The adjusting screw of a clamp, M10 × 1.5, runs through the tail of a tubular steel handle whose wall is only 2 mm thick. This part gives the screw its thread. The tail is closed round it and has a bore of 14.2 mm, 6.5 mm deep; its end face, the datum, is 15.6 mm across.

The screw pushes the part outward, away from the handle, with 7.8 kN. At the widest setting the screw's thread reaches in only as far as the datum face. At the tightest, the underside of its knob comes within 18.5 mm of that face. The joint with the handle is permanent. 50,000 are needed a year.

What settles the length is the widest setting, when only the thread outside the handle still holds. I make that portion 12 mm long, so nearly 12 mm stays engaged, more than one thread diameter. The knob still has 6.5 mm to spare at the tightest setting.

The spigot fills the tail's 6.5 mm depth at 14.15 mm diameter, which leaves 0.025 mm a side for braze. The thrust pulls the shoulder away from the tail, so the braze takes all of it: 7,800 / (π × 14.15 × 6.5) = 27 MPa in shear. The shoulder only sets the depth.

Outside, the collar is 15 mm across, just within the tail's end, with a 0.4 mm radius on the outer edge. It is cold formed hollow from 23MnB4 bolt steel, a cheap route for a plain stepped ring, and tapped after brazing so that no filler runs into the thread.

The part in FreeCAD (millimetres):

```python
"""Threaded collar."""

import FreeCAD as App
import Part
from FreeCAD import Vector

SHEET = 2  # handles
BRAZE_GAP = 0.05
TUBE_END = -130
SOCKET_D = 18.2
SLOT_END = -123.5
THREAD = 10
COLLAR_D, COLLAR_L = 15, 12
SPIGOT_D, SPIGOT_L = SOCKET_D - 2 * SHEET - BRAZE_GAP, SLOT_END - TUBE_END

bottom = Vector(0, 0, -COLLAR_L)

collar = Part.makeCylinder(COLLAR_D / 2, COLLAR_L, bottom)
rim = [e for e in collar.Edges if e.CenterOfMass.z < -COLLAR_L + 0.01]
collar = collar.makeFillet(0.4, rim)

spigot = Part.makeCylinder(SPIGOT_D / 2, SPIGOT_L)
bore = Part.makeCylinder(THREAD / 2, COLLAR_L + SPIGOT_L, bottom)
collar = collar.fuse(spigot).cut(bore).removeSplitter()

result = collar
Part.show(result)
```
